One panel of a drone's V-shaped tail, the right one, needs its upper skin. Numbers run outward from the aircraft's centre line along the panel, and y aft from the nose tip.

- Section: symmetric aerofoil, with the leading edge at y 1447 (20 mm out) to 1576 (546 mm out) and the trailing edge near y 1721 to 1712. The inside half height is 11 mm at the root and 4.8 mm at the tip.
- Plywood ribs stand inside at 62, 91, 240 and 380 mm out, and a plywood rear spar at y 1638 from 92.5 mm outward; the skin is bonded to them. A lower skin meets this one at both edges, and a tip piece closes the end at 546 mm.
- A moving surface fills the rear part from 93.7 mm outward, in a cut-out that starts at 92.5 mm. Its hinge line is at y 1652, and the skin must end 6.5 mm ahead of that.
- The root runs up to the curved tail cone without touching it.
- The whole panel sees about 40 N of air load.
- Mass here upsets the balance: keep it under 80 g.
- Sun, rain; 100 a year.

The balance decides this skin. With the rear cut-out it has about 0.078 m² of surface. In 0.8 mm ASA it weighs about 67 g; at 1.2 mm it would weigh 100 g and break the limit. The ribs and the curved nose support so thin a sheet under a light air load.

They do not keep it smooth in the sun. At 40 K over the heat of bonding, ASA grows by 40 · 0.000095 = 0.38%, and the plywood hardly at all. With a radius of about 1 m behind the nose, the sheet buckles at 0.6 · 0.8 / 1000 = 0.05%, which is only 5 K. So the panel needs lengthwise webs of rigid foam, 4 mm thick and bonded to both skins, with at most 30 mm of free skin between them (0.8 · √(6.5 / 0.0038) = 33 mm is the limit). They are asked of the designer of the panel's ribs:
- Four webs stand at y 1506, 1540, 1574 and 1608, which leaves 34 − 4 = 30 mm between them. They run from the rib at 91 mm outward, until they meet the curved nose or the tip piece. They are cut to fit between the ribs, which then need no slots.
- Inboard of the rib at 62 mm, short pieces at the same pitch, back to y 1676, hold the root edge.
- The moving surface's servo lies under the web at y 1574. From 158 to 200 mm out, only a strip 4 mm high stays of that web, against this skin. The two rear webs are also cut clear of the servo's mounting ring.

At 150 kg/m³ the foam adds about 15 g to the panel. It serves both skins; with half of it, this one comes to 67 + 7.5 = 74.5 g, still under 80 g. The skin's own shape stays the same, since its inside is smooth where the webs are bonded.

ASA stands sun and rain, and it forms over a simple open tool, since the skin is half of an aerofoil without undercuts. The sheet is formed larger than needed and then trimmed.

The trim does the fitting:
- At the root it follows the line where the skin meets the tail cone, with a gap of about 0.6 mm.
- Behind y 1645.5 everything outboard of 92.5 mm is cut away for the moving surface. The inner corner has a 3 mm radius, so a crack does not start there.
- The edge toward the lower skin leaves a narrow butt gap for resin.

CAD program (build123d, mm):

```python
"""Right tail upper skin, mirrored from the left one: in the result outward is -x, y runs aft, and z = 0 is the panel's middle plane."""

import math
from bisect import bisect
from functools import cache
from build123d import *

SHELL = 2
TAIL_SKIN = 0.8  # needs foam webs inside the panel, 34 apart, to stay smooth in the sun
PLY = 3
BUTT = 0.18
SEAM = 0.3
BODY = ((40, 36, 26, 44), (120, 85, 77, 77), (200, 127, 117, 97), (300, 166, 152, 115), (420, 195, 175, 129), (560, 208, 177, 137), (700, 191, 159, 131),
        (850, 145, 130, 111), (1000, 96, 101, 85), (1150, 67, 76, 59), (1350, 45, 50, 37), (1550, 31, 35, 24), (1730, 22, 23, 16))
FULLNESS = 2.1  # of the sections; 2 is an ellipse
TAIL_ROUND = 1730
TAIL_END = 1754
BLEND = ((0, 335, 854, 122, 104), (150, 365, 835, 97, 83), (250, 394, 816, 65, 59), (340, 424, 791, 42, 35), (420, 447, 779, 30.5, 17.5), (500, 462, 776, 25.2, 9.2), (560, 463, 776, 25.2, 9.2))
FILLET = 90  # how widely root and fuselage melt into each other
TAIL_ANGLE, TAIL_Z = 43, -20
TAIL = ((20, 1447, 1721, 11, 11), (200, 1480, 1718, 10.2, 10.2), (380, 1513, 1715, 8.2, 8.2), (470, 1530, 1713.5, 7, 7), (516, 1545, 1712.7, 6.1, 6.1), (546, 1576, 1712.2, 4.8, 4.8))
RUDDERVATOR = ((93.7, 1652), (544.8, 1652))
TAIL_RIBS = {"A": 62, "B": 91, "C": 240, "D": 380}
COVE = 6.5
COVER_X = -17
COVER_W = 58
COVER_L = 56


@cache
def curve(rows):
    """A natural cubic spline through the rows: gives their other columns at any value of the first."""
    xs, steps = [r[0] for r in rows], [b[0] - a[0] for a, b in zip(rows, rows[1:])]
    columns = []
    for ys in list(zip(*rows))[1:]:
        bends = [0.0] * len(rows)
        for _ in range(40):
            for k in range(1, len(rows) - 1):
                kink = (ys[k + 1] - ys[k]) / steps[k] - (ys[k] - ys[k - 1]) / steps[k - 1]
                bends[k] = (6 * kink - steps[k - 1] * bends[k - 1] - steps[k] * bends[k + 1]) / (2 * (steps[k - 1] + steps[k]))
        columns.append((ys, bends))

    def at(x):
        k = min(max(bisect(xs, x) - 1, 0), len(steps) - 1)
        b = (x - xs[k]) / steps[k]
        a = 1 - b
        return [a * ys[k] + b * ys[k + 1] + ((a**3 - a) * m[k] + (b**3 - b) * m[k + 1]) * steps[k] ** 2 / 6 for ys, m in columns]
    return at


body_row = curve(BODY)
blend_row = curve(tuple((-x, *rest) for x, *rest in BLEND[:0:-1]) + BLEND)


def spaced(a, b, steps):
    return [a + (b - a) * k / steps for k in range(steps + 1)]


def crowded(a, b, steps):
    """Values from a to b that crowd at both ends, where a section turns fastest."""
    return [(a + b) / 2 - (b - a) / 2 * math.cos(math.pi * k / steps) for k in range(steps + 1)]


def aerofoil(y, leading, trailing):
    u = (y - leading) / (trailing - leading)
    return 6.6 * u * (1 - u) * (abs(1 - u) + 0.02)


def fuselage_form(x, y, side):
    half, height, depth = body_row(min(max(y, BODY[0][0]), TAIL_END + 10))
    ends = (max(y - TAIL_ROUND, 0) / (TAIL_END - TAIL_ROUND)) ** 2 + (max(90 - y, 0) / 40) ** 2
    hull = height**2 * (1 - abs(x / half) ** FULLNESS - ends)
    leading, trailing, up, down = blend_row(x)
    root = up**2 * aerofoil(y, leading, trailing)
    square = max(hull, root) + FILLET**2 * math.log1p(math.exp(-abs(hull - root) / FILLET**2))
    share = math.exp((hull - square) / FILLET**2)
    return square if side > 0 else square * (share * depth / height + (1 - share) * down / up) ** 2


def panel_form(rows):
    row = curve(rows)

    def form(x, y, side):
        leading, trailing, up, down = row(x)[:4]
        return (up if side > 0 else down) ** 2 * aerofoil(y, leading, trailing)
    return form


tail_form = panel_form(TAIL)


def edge_between(inside, near, far):
    """The last value on the way from near to far at which inside() is still positive."""
    if inside(far) > 0:
        return far
    for _ in range(26):
        middle = (near + far) / 2
        near, far = (middle, far) if inside(middle) > 0 else (near, middle)
    return near


def height(form, x, y, side):
    return side * math.sqrt(max(form(x, y, side), 0))


def normal(form, x, y, side):
    return Vector(form(x - 0.01, y, side) - form(x + 0.01, y, side), form(x, y - 0.01, side) - form(x, y + 0.01, side), 0.04 * height(form, x, y, side)).normalized()


def depth_under(form, x, y, z):
    """How far a point lies inside the skin."""
    side = 1 if z >= 0 else -1
    square = form(x, y, side)
    return (square - z * z) / math.hypot((form(x + 0.01, y, side) - square) / 0.01, (form(x, y + 0.01, side) - square) / 0.01, 2 * z, 1e-6)


def chordwise(form, x, side, out, middle, steps, flat=True):
    """Points of the skin's section at x, from the leading to the trailing edge, moved out along the normal."""
    front, back = (edge_between(lambda y: form(x, y, 1), middle, far) for far in (40, 1790))
    points = []
    for k, y in enumerate(crowded(front, back, steps)):
        way, between = normal(form, x, y, side), 0 < k < steps
        points.append(Vector(x, y, side * max(abs(height(form, x, y, side)) * between, BUTT / 2)) + Vector(0 if flat else way.X, way.Y, way.Z * between).normalized() * out)
    return points


def surface(grid, tolerance=0.2):
    return Face.make_surface_from_array_of_points(grid, tolerance, min_deg=3, max_deg=3)


def slab(outer, inner):
    """The solid between two surfaces."""
    rims = []
    for a, b in zip(outer.edges(), inner.edges()):
        rim = Wire([a, Edge.make_line(a @ 1, b @ 1), b, Edge.make_line(b @ 0, a @ 0)])
        rims.append(Face(rim) if min(rim.bounding_box().size) < 1e-3 else Face.make_surface_from_curves(a, b))
    solid = Solid(Shell([outer, inner, *rims]))
    return solid if solid.volume > 0 else Solid(solid.wrapped.Reversed())


@cache
def panel_surface(form, start, end, middle, side, out):
    return surface([chordwise(form, x, side, out, middle, 60) for x in spaced(start, end, 30)], 0.05)


def tail_surface(side, out):
    return panel_surface(tail_form, TAIL[0][0], TAIL[-1][0] - BUTT, 1640, side, out)


def aim(origin, z_dir, x_dir=None):
    return Location(Plane(origin, x_dir=x_dir, z_dir=z_dir))


def hinge_end(form, x, y, skin):
    """A control surface's hinge point at x, and the radius of its nose there."""
    top, bottom = height(form, x, y, 1), height(form, x, y, -1)
    return Vector(x, y, (top + bottom) / 2), (top - bottom) / 2 + skin


def along_hinge(form, ends, skin, x):
    """The place on the hinge line at x: its own x along the hinge, y aft."""
    a, b = (hinge_end(form, *end, skin)[0] for end in ends)
    way = (b - a).normalized()
    return aim(a + (b - a) * ((x - a.X) / (b.X - a.X)), Vector(0, 0, 1) - way * way.Z, way)


LEFT_TAIL = Pos(0, 0, TAIL_Z) * Rot(0, -TAIL_ANGLE, 0)
ruddervator_at = lambda x: along_hinge(tail_form, RUDDERVATOR, TAIL_SKIN, x)
SLOT_R = 3


def bay_outline(hinge_at, start, end):
    """The plan of the cut-out for a control surface."""
    a, b = (hinge_at(x).position for x in (start, end + 10))
    return [(a.X, a.Y - COVE), (b.X, b.Y - COVE), (b.X, b.Y + 120), (a.X, a.Y + 120)]


TAIL_BAY = bay_outline(ruddervator_at, TAIL_RIBS["B"] + PLY / 2, TAIL[-1][0])


def cover_outline(cover):
    return [tuple((cover * Pos(COVER_X + x * (COVER_W / 2 + SEAM), y * (COVER_L / 2 + SEAM))).position)[:2] for x, y in ((-1, -1), (1, -1), (1, 1), (-1, 1))]


@cache
def tail_root(side):
    """The plan of the line where a tail skin meets the tail cone."""
    line = []
    for y in crowded(TAIL[0][1] + 4, TAIL[0][2] + 1, 16):
        heights = [height(tail_form, 45, y, side) + side * out for out in (0, TAIL_SKIN)]
        line.append((max(edge_between(lambda x: depth_under(fuselage_form, *(LEFT_TAIL * Pos(x, y, z)).position) + SHELL + 2 * SEAM, 18, 80) for z in heights), y))
    return line


def panel_skin(outer, inner, bay, cover=None, root=None):
    with BuildPart() as part:
        add(slab(outer, inner))
        with BuildSketch():
            add(rounded(bay, SLOT_R))
            if cover:
                fillet(Polygon(*cover_outline(cover), align=None).vertices(), SLOT_R + 0.5)
            if root:
                with BuildLine():
                    Spline(*root)
                    Polyline(root[-1], (root[-1][0], TAIL_END), (0, TAIL_END), (0, 1440), (root[0][0], 1440), root[0])
                make_face()
        extrude(amount=50, both=True, dir=(0, 0, 1), mode=Mode.SUBTRACT)
    return part.part


@cache
def make_left_tail_upper_skin():
    return panel_skin(tail_surface(1, TAIL_SKIN), tail_surface(1, 0), TAIL_BAY, root=tail_root(1))


def rounded(corners, radius):
    face = Face(Wire.make_polygon(corners))
    return face.fillet_2d(radius, face.vertices())


left = make_left_tail_upper_skin()

with BuildPart() as part:
    add(left)
    mirror(about=Plane.YZ, mode=Mode.REPLACE)

result = part.part
```
